- Guards the lower edge and lower outer corner of one cover of a file that is pushed along shelves.
- Datum: the cover's lower outer corner. The lower edge runs 285 mm from there to the spine's face, where the last 7 mm belong to the hinge.
- The edge is 2.6 mm thick: board wrapped in soft film. The board itself starts 1.3 mm in from the edge. The corner is rounded to 3 mm.
- A full file weighs 31 N and may be set down on this corner alone.
- It must not slide off along the edge, and must not scratch hands or shelves.
- Dry indoor use.
- Two per file: 1,000,000 a year.

Sliding wear on a long, thin edge suits a folded metal strip: 0.3 mm DC01 steel, nickel plated, made in a progressive die. It is a U-shaped channel that runs 240 mm along the bottom, turns the corner and rises 29 mm. It ends 45 mm short of the spine's face, well clear of the hinge. Both legs are mitred at the corner so that the strip can fold there.

The channel is squeezed to 2.52 mm inside on a 2.6 mm edge, so it grips the film. Film alone could let it creep, so 22 small teeth along the leg edges are pricked in by 0.7 mm. The legs are 3.2 mm high, which puts the teeth about 3 mm in from the edge, where there is board behind the film.

The burr is kept on the inside of the fold, away from hands.

The part in CadQuery (millimetres):

```python
"""Edge protector.

The origin is the centre of the corner's bend, midway through the cover's thickness:
0.5 mm in and 0.5 mm up from the cover's lower outer corner. The long run goes along -x
toward the spine, the short one up along +y.
"""

import cadquery as cq

DEPTH = 285
FILM = 0.2
BOARD = 2
COVER = BOARD + 2 * FILM  # skin, board and liner
HEM = (COVER + FILM) / 2  # outer radius of a turned edge
STRIP = 0.3
GUARD_START, GUARD_RISE, GUARD_LEG, GUARD_R, MITRE_GAP = 45, 29, 3.2, 0.5, 0.2
GUARD_HALF = HEM - 0.04  # the legs are squeezed into the film
TOOTH_W, TOOTH_BITE, TOOTH_PITCH = 2, 0.7, 25  # teeth on both legs are pricked into the board


def mirrored(half):
    """Corners on the +x side, followed by their images on the -x side."""
    return half + [(-x, *rest) for x, *rest in half[::-1]]


GUARD_RUNS = (DEPTH - GUARD_R - GUARD_START, GUARD_RISE - GUARD_R - STRIP)  # straight on each side of the corner
GUARD_TOP = GUARD_LEG - GUARD_R - STRIP
TOOTH = mirrored([(TOOTH_W / 2, 0), (TOOTH_W / 2, STRIP), (STRIP / 2, STRIP + TOOTH_BITE)])


def tooth_places(length):
    return [length - TOOTH_PITCH * (n + 0.25) for n in range(round(length / TOOTH_PITCH))]


def rounded_bar(length, half, bottom, radius):
    """A bar along -x up to the legs' edges, with its two lower edges rounded."""
    return (
        cq.Workplane("XY")
        .box(length, GUARD_TOP - bottom, 2 * half, centered=(False, False, True))
        .translate((-length, bottom, 0))
        .edges("|X and <Y")
        .fillet(radius)
    )


def guard_channel(length):
    channel = rounded_bar(length, GUARD_HALF + STRIP, -GUARD_R - STRIP, 2 * STRIP).cut(
        rounded_bar(length, GUARD_HALF, -GUARD_R, STRIP)
    )
    mitre = (
        cq.Workplane("XY")
        .polyline([(0, -MITRE_GAP), (0, GUARD_TOP), (-MITRE_GAP - GUARD_TOP, GUARD_TOP)])
        .close()
        .extrude(2 * HEM, both=True)
    )
    channel = channel.cut(mitre)

    # the teeth, turned in from the legs' edges
    tooth = cq.Workplane("XZ").polyline(TOOTH).close().extrude(-STRIP)
    for at in tooth_places(length):
        placed = tooth.translate((-at, GUARD_TOP, -GUARD_HALF - STRIP))
        channel = channel.union(placed).union(placed.mirror("XY"))
    return channel


guard = (
    cq.Workplane("XZ")
    .center(0, 0)
    .moveTo(GUARD_R + STRIP / 2, 0)
    .rect(STRIP, 2 * (GUARD_HALF - STRIP))
    .revolve(90, (0, 0, 0), (0, -1, 0))
    .union(guard_channel(GUARD_RUNS[0]))
    .union(guard_channel(GUARD_RUNS[1]).mirror(cq.Vector(1, 1, 0)))
)

result = guard
```
